At the end of a take-out robot's arm, this block carries the tool plate and tips it by 90°, from facing forwards to facing down. Distances are from the pivot. It swings in a fork 48.04 mm wide inside, on a 10 mm pin in two bushes, 14 mm outside and 16 mm long. A link 10 mm thick pushes or pulls with up to 394 N on an 8 mm pin, 15 mm forward and 15 mm up. The tool plate, held by M5 screws 30 × 24 mm apart, rises in front of the fork, whose front edge lies 36.5 mm ahead. Two stop screws end 11.5 mm behind the pivot, one 10 mm above it and one 10 mm below, 14.5 mm off the middle on opposite sides. The fork's back wall is 14.5 mm behind and ends 16 mm below. Load with tool: 3 kg. Yearly quantity: 300.

Pivot, link pin and tool face must agree in one piece, so I mill the block from 6061-T6 bar and ream both cross bores in line.

It is 47.6 mm wide, which leaves 0.44 mm in the fork. A 10.4 mm slot takes the link and leaves 18.6 mm on each side, enough for a full bush. The link's pin is pressed into a bore slightly under 8 mm.

The tool face lies 44 mm ahead, so the plate clears the fork by 7.5 mm. Behind it 14 mm stays solid across the slot and ties both sides together.

Two flats, each 11.5 mm from the pivot and square to each other, meet the stop screws at 0° and 90°. At full thrust a stop takes 394 × 15 / 10 = 590 N. The heel between the flats is rounded to 11.5 mm. A sharp corner would reach 16.3 mm and hit the back wall.

CAD program (CadQuery, mm):

```python
"""Flip block. The origin is on the pivot, which runs along x; the tool plate sits on the -y face."""

import cadquery as cq

PITCH = 0.8
LEAD_IN = 0.5
DOWEL = 8
CRANK = 15
LINK_SLOT = 10.4
CRANK_SEAT = DOWEL - 0.02
FLIP_HEEL = 11.5
FLIP_W, FLIP_FACE, FLIP_WEB, FLIP_SCREWS = 47.6, 44, 14, [(x, z) for x in (-15, 15) for z in (-12, 12)]

heel = FLIP_HEEL
# corners (y, z, radius)
corners = [
    (-FLIP_FACE, -20, 0),
    (-29, -20, 4),
    (-16, -heel, 10),
    (heel, -heel, heel),
    (heel, 13.5, 1),
    (-8, 24, 6),
    (-FLIP_FACE, 24, 0),
]

flip = cq.Workplane("YZ").polyline([(y, z) for y, z, _ in corners]).close().extrude(FLIP_W / 2, both=True)
for y, z, radius in corners:
    if radius:
        flip = flip.edges(cq.selectors.NearestToPointSelector((0, y, z))).fillet(radius)

slot = (
    cq.Workplane("XY")
    .box(LINK_SLOT, 20 + FLIP_FACE - FLIP_WEB, 60, centered=(True, False, True))
    .translate((0, FLIP_WEB - FLIP_FACE, 0))
)
flip = flip.cut(slot)

# Reamed or bored holes with a lead-in
flip = (
    flip.faces(">X").workplane(origin=(0, 0, 0))
    .cskHole(14, 14 + 2 * LEAD_IN, 90)
    .faces(">X").workplane(origin=(0, 0, 0))
    .pushPoints([(-CRANK, CRANK)])
    .cskHole(CRANK_SEAT, CRANK_SEAT + 2 * LEAD_IN, 90)
)

# Blind threads, drilled four pitches deeper.
flip = (
    flip.faces("<Y").workplane(origin=(0, 0, 0))
    .pushPoints(FLIP_SCREWS)
    .hole(5, 10)
    .faces("<Y").workplane(origin=(0, 0, 0))
    .pushPoints(FLIP_SCREWS)
    .hole(round(5 - PITCH, 1), 10 + 4 * PITCH)
)

result = flip
```
